We need the long edge member of a machine platform, 120 a year. It runs under a 20 mm steel deck, 3,000 x 1,200 mm, and carries it.

Measure along the platform from its middle. Floor pads support the member at 0 and ±1,130 mm. At both ends it meets an end member of the same section at a right angle, and nothing may stick out past the deck's edge at ±1,500. Cross members butt against its inner face, which lies 545 mm from the platform's centre line; the deck ends at 600.

The worst load is a robot arm stretched out sideways: 20 kN downward at 865 mm from the middle. Water and stone slurry run over the platform all day.

The load falls 265 mm from one pad on a span of 1,130, so it bends the beam with 20 x 0.265 x 0.865 / 1.13 = 4.1 kN m. Rectangular tube of 100 x 50 x 4 mm, standing on edge, has a section modulus of 26,800 mm³ with its rounded corners. That gives 151 MPa against a yield of 235, without counting the deck. Tube of 80 x 40 x 4 would reach about 250 MPa and yield.

S235 tube welds readily and only needs sawing. Both ends are mitred at 45°, so the corner joint closes the tubes and slurry can't run in, as it would through a square-cut open end. The long side measures 2,990 mm, the short side 2,890. That leaves a 5 mm ledge under the deck's edge at each end, where the weld can lie.

The part in CadQuery (millimetres):

```python
"""Side beam."""

import cadquery as cq

DECK = (3000, 1200, 20)
BEAM, BEAM_INSET = (50, 100, 4), 5

FRAME = tuple(size - 2 * BEAM_INSET - BEAM[0] for size in DECK[:2])  # between the beams' middles
length = FRAME[0]
mitre = True

wide, high, wall = BEAM
lean = wide / 2 * mitre

bore = (
    cq.Workplane("XY")
    .box(2 * length, wide - 2 * wall, high - 2 * wall)
    .edges("|X")
    .fillet(wall)
)
plan = (
    cq.Workplane("XY", origin=(0, 0, -high / 2))
    .polyline([
        (-length / 2 - lean, -wide / 2),
        (length / 2 + lean, -wide / 2),
        (length / 2 - lean, wide / 2),
        (-length / 2 + lean, wide / 2),
    ])
    .close()
    .extrude(high)
)
tube = (
    cq.Workplane("XY")
    .box(2 * length, wide, high)
    .edges("|X")
    .fillet(2 * wall)
    .cut(bore)
    .intersect(plan)
)

result = tube
```
